- Winds the rope that pulls an evaporator's head down 150 mm against a gas spring. When the power fails, the spring must be able to unwind it.
- Datum: the motor's mounting face, along the shaft.
- Shaft: 7.98 mm, ending at 24 mm, with a flat 3.5 mm from the axis between 14 and 24 mm.
- A bracket plate covers the first 3 mm.
- Rope: 1.2 mm limp HMPE braid. It should not bend round less than ten times its thickness. It leaves upward, its centre 6.6 mm from the shaft axis and 11 mm from the datum.
- Pull: 120 N at most in use. The motor gives 1.65 N·m.
- The rope's end must hold without a splice.
- Dry, enclosed space. Quantity: 2,000 a year.

The winding bed is 12 mm across, ten times the rope. The motor then needs 120 × 6.6 = 790 N·mm, about half of what it has.

A stroke takes 150 / (2π × 6.6) = 3.6 turns, and two more always stay on. Wound as a helix, those 5.6 turns take one rope's width more: 6.6 × 1.2 = 7.9 mm of the 8 mm bed, so the rope only just lies in one layer. Should a turn climb onto another, the motor needs 120 × 7.8 = 940 N·mm, which it still has. The 24 mm flanges keep the rope on the bed.

The rope's end passes through a 2 mm hole beside the bed and is knotted behind it. At a friction of 0.1 the two spare turns cut the pull on the knot to 120 / e^(0.1 × 4π) = 34 N. At so small a pull the tight bend out of the hole does no harm, but a sharp edge there could cut the braid, so the hole's mouth at the bed is rounded to 0.5 mm. The hole stands 1 mm off the bed to leave room for the rounding, which a small burr reaches between the flanges.

One end is 11 mm thick to hold an M4 set screw, which bears on the shaft's flat. A 6 mm screw sinks below the rim, so nothing can catch the rope.

The part is round and lightly loaded, so it is turned from aluminium and the 8 mm bore is reamed.

CAD program (build123d, mm):

```python
"""Drum."""

from math import radians, tan
from build123d import *

DRUM_R = 6
FROM_X = Rot(Y=-90)
HERE = Location()
CUT = Mode.SUBTRACT


def outline(points):
    """A face through points (x, y). Two more numbers: reached by an arc through them. One more: the corner's radius."""
    with BuildSketch() as sketch:
        with BuildLine():
            for a, b in zip(points[-1:] + points, points):
                if len(b) > 3:
                    ThreePointArc(a[:2], b[2:4], b[:2])
                else:
                    Line(a[:2], b[:2])
        make_face()
        for p in points:
            if len(p) % 2:
                fillet(sketch.vertices().sort_by_distance((*p[:2], 0))[0], p[-1])
    return sketch.face()


def turned(points, at=HERE, mode=Mode.ADD):
    """Revolves a section of (radius, height)."""
    add(at * Solid.revolve(Plane.XZ * outline(points), 360, Axis.Z), mode=mode)


def rod(d, start, end, at=HERE, mode=Mode.ADD, draft=0):
    """A round boss or hole, d across at its start and narrowing by the draft."""
    turned([(0, start), (d / 2, start), (d / 2 - abs(end - start) * tan(radians(draft)), end), (0, end)], at, mode)


def make_ring(outside, bore, start, end):
    with BuildPart() as p:
        turned([(bore / 2, start), (outside / 2, start), (outside / 2, end), (bore / 2, end)])
    return p.part


DRUM_Z, DRUM_BED, DRUM_FLANGE, DRUM_SCREW, ROPE_HOLE = (4, 26), (7, 15), 12, 20, (0, DRUM_R + 2)

with BuildPart() as p:
    rod(2 * DRUM_FLANGE, *DRUM_Z)
    add(make_ring(2 * DRUM_FLANGE, 2 * DRUM_R, *DRUM_BED), mode=CUT)
    rod(8, *DRUM_Z, mode=CUT)
    rod(4, 0, DRUM_FLANGE, Pos(Z=DRUM_SCREW) * FROM_X, CUT)
    rod(2, DRUM_BED[1], DRUM_Z[1], Pos(ROPE_HOLE), CUT)  # the rope is knotted behind this hole, and two turns stay on the drum
    fillet(p.edges().filter_by(GeomType.CIRCLE).sort_by_distance((*ROPE_HOLE, DRUM_BED[1]))[0], 0.5)  # a sharp mouth could cut the rope

result = p.part
```
